A vertical ball screw is driven by a motor standing above it, shaft down. Design the bracket that holds the motor in line with the screw; 300 a year.

The datum is the screw's axis at the motor's face. The motor is 56.4 mm square, with a 38.1 mm pilot 1.6 mm high and 5.1 mm holes on a 47.14 mm square. With its brake it weighs 0.94 kg, and its torque reaches 1.2 N m. The screw's own bearings take the thrust.

The upright bed plate has its face 38.5 mm behind the axis. At 5 mm below the datum it has counterbored 4.5 mm holes at ±8 mm and 4 mm dowels at ±17 mm that stand out 6 mm. The shaft coupling, 20 mm across, ends 11 mm below the datum.

A housing encloses all this: 101 mm wide inside, its front 40 mm ahead of the axis. The unit also accelerates sideways at up to 6 m/s².

With the coupling ending 11 mm below the motor's face, a flat plate 10 mm thick fits between them, and no stand-off bracket is needed. I mill it from aluminium.

The plate is 60 mm wide and 68 mm deep, just more than the motor covers, and stays inside the housing. A 38.2 mm bore takes the pilot with 0.1 mm of play and lets the shaft through. Four M4 threads on the motor's square go right through.

The plate meets the bed on its 10 mm edge, with two M4 threads 12 mm deep. The motor's weight, 9.2 N at 38.5 mm, tilts it about the lower corner, 5 mm from the screws: 71 N for both. The motor's torque adds about 32 N to one screw, and the sideways acceleration about 6 N. All are small for M4.

Two blind 4.02 mm holes slide onto the bed's dowels. They set the motor in line with the screw, so the coupling needn't absorb an error each time the mount is refitted.

The part in build123d (millimetres):

```python
"""Motor mount: y = 0 on the bed's face and z = 0 at the bed's foot, so the datum, the screw's axis at the motor's face, is at (0, -38.5, 270)."""

import itertools
import math
from build123d import *

DOWN = (0, 0, -1)
RIGHT = (1, 0, 0)
FRONT = (0, -1, 0)
BACK = (0, 1, 0)


def pair(half, middle=0):
    return (middle - half, middle + half)


def spots(way, x, y, z):
    """A place at each x, y and z given, on a face that looks the way named."""
    values = [v if isinstance(v, (tuple, list)) else [v] for v in (x, y, z)]
    return [Location(Plane(point, z_dir=way)) for point in itertools.product(*values)]


def stand(point, way, x_dir=RIGHT):
    return Location(Plane(point, x_dir=x_dir, z_dir=way))


def turned_over(places):
    return [at * Rot(180, 0, 0) for at in places]


def spread(frames, places):
    return [frame * at for frame in frames for at in places]


PITCH = {3: 0.5, 4: 0.7, 5: 0.8, 6: 1, 8: 1.25, 10: 1.5}  # ISO 261, coarse
LEAD_IN = 0.4
SLIP, PIN_SPARE = 0.02, 1.5  # a dowel's play in the piece that comes off, and the room under its end in a blind hole
Z_TRAVEL = 100
Z_OVERRUN = 2
MOTOR_HOLES = 47.14
MOTOR_PILOT = 38.1
PLATE_T = 10
SUPPORT_PIN = (4, 12, 6)
CARRIAGE_H = 80
CARRIAGE_Z = 57
CARRIAGE_FOOT, CARRIAGE_TOP = pair(CARRIAGE_H / 2, CARRIAGE_Z)
SCREW_Y = -38.5
SUPPORT_H = 20
LOWER_H = 12
PAD_H = 3
UPPER_Z = CARRIAGE_TOP + Z_TRAVEL + Z_OVERRUN + PAD_H
SUPPORT_SCREW_X, SUPPORT_PIN_X = 8, 17
MOUNT_W, MOUNT_D, MOUNT_Z = 60, 68, 260  # motor mount
Z_MOTOR = stand((0, SCREW_Y, MOUNT_Z + PLATE_T), DOWN, FRONT)
MOTOR_SEATS = spots(DOWN, pair(MOTOR_HOLES / 2), pair(MOTOR_HOLES / 2), 0)
SUPPORT_Z = (LOWER_H / 2, UPPER_Z + SUPPORT_H / 2, MOUNT_Z + PLATE_T / 2)
LOWER_HOLES, UPPER_HOLES, MOUNT_HOLES = [spots(BACK, pair(SUPPORT_SCREW_X), 0, z) for z in SUPPORT_Z]
LOWER_PINS, UPPER_PINS, MOUNT_PINS = [spots(FRONT, pair(SUPPORT_PIN_X), 0, z) for z in SUPPORT_Z]


def slab(x, y, z, mode=Mode.ADD):
    """A block between two values of each coordinate."""
    with Locations(Pos(*[sum(span) / 2 for span in (x, y, z)])):
        Box(*[abs(b - a) for a, b in (x, y, z)], mode=mode)


def turned(profile, mode=Mode.ADD, places=(Pos(),)):
    """A body of revolution about z, from its outline as (diameter, z)."""
    with BuildPart() as body:
        with BuildSketch(Plane.XZ):
            Polygon(*[(d / 2, z) for d, z in profile], align=None)
        revolve()
    with Locations(*places):
        add(body.part, mode=mode)


def bored(places, d, depth, lead_in=0):
    """Holes with a flat floor, or right through, into the face."""
    mouth = [(d + 2 * lead_in, 0), (d, -lead_in)] if lead_in else [(d, 0)]
    turned([(0, 0), *mouth, (d, -depth), (0, -depth)], Mode.SUBTRACT, places)


def drilled(places, d, depth):
    """Blind holes that end in the drill's point."""
    turned([(0, 0), (d, 0), (d, -depth), (0, -depth - d / 2 / math.tan(math.radians(59)))], Mode.SUBTRACT, places)


def tapped(places, d, depth):
    """Blind threads, drilled three pitches deeper."""
    drilled(places, round(d - PITCH[d], 1), depth + 3 * PITCH[d])
    bored(places, d, depth)


def located(places, pin, through=0):
    """Reamed holes that slide onto these dowels: blind, or through the thickness given."""
    d, _, out = pin
    bored(turned_over(places), d + SLIP, through) if through else drilled(turned_over(places), d + SLIP, out + PIN_SPARE)


with BuildPart() as mount:
    slab(pair(MOUNT_W / 2), (-MOUNT_D, 0), (MOUNT_Z, MOUNT_Z + PLATE_T))
    bored(turned_over([Z_MOTOR]), MOTOR_PILOT + 0.1, PLATE_T, LEAD_IN)
    bored(spread([Z_MOTOR], MOTOR_SEATS), 4, PLATE_T)
    tapped(MOUNT_HOLES, 4, 12)
    located(MOUNT_PINS, SUPPORT_PIN)

result = mount.part
```
